Under a vacuum pump lies a small room with the bearing and its oil felts. It needs a lid that a technician opens every four years.
- The lid closes against a flat face, taken as z = 0, at the bottom of a recess 63 across and 6 deep. The pump may be bolted down on a plate, so nothing may stand out of the recess.
- The opening to be sealed is 39.4 across.
- Three M4 threads lie in the face, on a radius of 26.5 and 120° apart.
- Inside there are between 0.01 and 5 mbar and some mineral oil; outside there is air.
- Oil makes the joint stick, and there is no room at the edge for a lever.

Air presses on the lid with only about 170 N (0.1 N/mm² over a 46.4 circle), so stiffness is no problem and the recess sets the thickness. I take a disc of 6061, 62 across and 5.5 thick, which stays 0.5 inside the pump's underside.

The seal has to fit between the 39.4 opening and the screws. A face groove from 41 to 46.4, 1.5 deep, takes a 41 × 2 O-ring and squeezes it by a quarter.

Button-head M4 screws are 2.2 high. They sit in three notches milled 2.5 deep and open to the rim, so the heads stay below the surface with 3 mm of metal under them, or 1.5 where a notch just overlaps the groove.

A fourth hole, for an M4 thread, lies between two notches and outside the seal. One of the lid's own screws, turned in there, pushes on the housing and lifts the lid off. Disc and groove are turned.

The model, in build123d:

```python
"""End cover. Here z = 0 is the pump's underside and z points up into the pump, so the face that the lid closes against lies at z = 6."""

from math import cos, radians, sin
from build123d import *

EDGE = 0.3  # break on turned edges
CLEAR = {2.5: 2.9, 3: 3.4, 4: 4.5, 5: 5.5}  # clearance holes
COUNTERBORE = {3: 6, 4: 8, 5: 10}
RING_ROOM = 1.5
Z_COVER, COVER_FACE, COVER_D, COVER_BOLT_R, COVER_SINK, COVER_SEAL = 6, 0.5, 62, 26.5, 2.5, (41, 46.4)


def polar(r, angle):
    return r * cos(radians(angle)), r * sin(radians(angle))


def eased(section, edge=EDGE):
    """The section, which runs anticlockwise, with its square outer corners broken."""
    out = []
    for a, b, c in zip(section[-1:] + section, section, section[1:] + section[:1]):
        u, v = (Vector((q[0] - b[0]) / 2, q[1] - b[1]) for q in (a, c))
        if edge and b[0] and len(b) == len(c) == 2 and v.cross(u).Z > 0.99 * u.length * v.length and min(u.length, v.length) > 2.2 * edge:
            out += [(b[0] + 2 * w.X, b[1] + w.Y) for w in (u.normalized() * edge, v.normalized() * edge)]
        else:
            out.append(b)
    return out


def half_section(section, edge=EDGE):
    """A third number in a point is the radius of an arc that ends there."""
    points = eased(section, edge)
    with BuildSketch() as s:
        with BuildLine():
            for a, b in zip(points, points[1:] + points[:1]):
                ends = (a[0] / 2, a[1]), (b[0] / 2, b[1])
                RadiusArc(*ends, -b[2]) if len(b) == 3 else Line(*ends)
        make_face()
    return s.sketch


def turned(section, edge=EDGE):
    with BuildPart() as p:
        revolve(Plane.XZ * half_section(section, edge), Axis.Z)
    return p.part


def ring(bore, outside, height):
    return [(bore, 0), (outside, 0), (outside, height), (bore, height)]


COVER_BOLTS = [polar(COVER_BOLT_R, 120 * k) for k in range(3)]
END_COVER = [(0, COVER_FACE), (COVER_D, COVER_FACE), (COVER_D, Z_COVER), (0, Z_COVER)]
JACK_HOLE = polar(COVER_BOLT_R, 60)  # one of the cover's screws, turned in here, lifts it off


def cover_notches():
    with BuildSketch() as s:
        with PolarLocations(COVER_BOLT_R + COUNTERBORE[4] / 2, len(COVER_BOLTS)):
            SlotCenterToCenter(COUNTERBORE[4], COUNTERBORE[4])
    return s.sketch


with BuildPart() as p:
    add(turned(END_COVER))
    add(Pos(0, 0, Z_COVER - RING_ROOM) * turned(ring(*COVER_SEAL, RING_ROOM), 0), mode=Mode.SUBTRACT)
    extrude(cover_notches(), COVER_FACE + COVER_SINK, mode=Mode.SUBTRACT)
    for d, places in ((CLEAR[4], COVER_BOLTS), (4, [JACK_HOLE])):
        with Locations(*places):
            Hole(d / 2)

result = p.part
```
